The rotating shell of a small outrunner needs an end piece that joins its magnet ring to the shaft. Datum: the shaft collar's face, on which the piece seats; z points into the motor.

- Shaft: 1.5 mm; it runs on out toward the propeller.
- Propeller: its hub bears on this piece at z -1.3.
- Steel ring: 14 mm outside, 12.54 mm bore, its end at z 0.1, glued on.
- Magnets: twelve, each 24 degrees wide, inside the ring from radius 5.65 to 6.25 mm, their ends at z 0.7. This piece must space them evenly.
- Fixed coils reach down to z 0.3, within radius 5.5 mm.
- It passes on 7 mN m and 1.3 N at 55,000 rpm, and must let cooling air through.
- 80,000 a year.

This piece sets how true the magnets run to the shaft, so its round faces are turned in one holding after the recess, seats and vents are milled. Aluminium 6061-T6 keeps the spinning mass low.

- The 1.48 mm bore is a press fit on the shaft, 1.3 mm long including a lead-in. Pressed home on the collar, it needs no gauge for depth.
- The web is 0.8 mm thick. Its inner face lies level with the collar's, 0.3 mm clear of the coils.
- A spigot centres the ring with a 0.02 mm glue line.
- Twelve seats, 0.5 mm deep and 24.4 degrees wide, leave a tooth between neighbouring magnets. The teeth space them while the glue sets.
- Six 2.6 mm vents on a 7.6 mm circle leave spokes 1.2 mm wide.
- A 3.6 mm boss gives the propeller hub a small, square seat.

The model, in build123d:

```python
"""Bell cap. z = 0 is the motor's mounting face; the shaft collar's face, on which the cap seats, is at z -6.3."""

from math import cos, radians, sin
from build123d import *

BOND = 0.02  # glue line
STATOR_D = 11
AIR_GAP, POLES, MAGNET_T, MAGNET_H, MAGNET_ARC = 0.15, 12, 0.6, 2.7, 24
MAGNET_R = STATOR_D / 2 + AIR_GAP
BELL_D, RING_TOP, RING_H = 14, -2.9, 3.3
RING_BORE = 2 * (MAGNET_R + MAGNET_T + BOND)
CAP_TOP = RING_TOP - MAGNET_H
CAP_FLANGE, CAP_WEB, CAP_FACE, CAP_END = RING_TOP - RING_H, -6.3, -7.1, -7.6
CAP_HUB_D, CAP_EDGE = 3.6, 0.5
COMB_H, SEAT_ARC = 0.5, MAGNET_ARC + 0.4  # a tooth of the cap stands in each gap between the magnets
VENTS, VENT_D, VENT_PCD = 6, 2.6, 7.6
SHAFT_D = 1.5
PRESS = 0.02
CAP_BORE = SHAFT_D - PRESS
LEAD_IN = 0.15


def polar(radius, angle):
    return radius * cos(radians(angle)), radius * sin(radians(angle))


def near(shapes, *places):
    """Of vertices, the nearest to each place."""
    return [shapes.sort_by_distance(place)[0] for place in places]


bore, spigot, rim, comb = CAP_BORE / 2, RING_BORE / 2 - BOND, BELL_D / 2, CAP_TOP + COMB_H
with BuildPart() as cap:
    with BuildSketch(Plane.XZ) as section:
        Polygon((bore, CAP_WEB), (bore, CAP_END), (CAP_HUB_D / 2, CAP_END), (CAP_HUB_D / 2, CAP_FACE), (rim - CAP_EDGE, CAP_FACE),
                (rim, CAP_FACE + CAP_EDGE), (rim, CAP_FLANGE), (spigot, CAP_FLANGE), (spigot, comb), (MAGNET_R, comb), (MAGNET_R, CAP_WEB), align=None)
        chamfer(near(section.vertices(), (bore, CAP_WEB)), LEAD_IN)
    revolve(axis=Axis.Z)
    with BuildSketch(Plane.XY.offset(CAP_TOP)):  # a seat for each magnet
        with PolarLocations(0, POLES, MAGNET_ARC / 2):
            Polygon(polar(STATOR_D / 2, -SEAT_ARC / 2), polar(rim, -SEAT_ARC / 2), polar(rim, SEAT_ARC / 2), polar(STATOR_D / 2, SEAT_ARC / 2), align=None)
    extrude(amount=COMB_H, mode=Mode.SUBTRACT)
    with PolarLocations(VENT_PCD / 2, VENTS):
        Hole(VENT_D / 2, -CAP_END)

result = cap.part
```
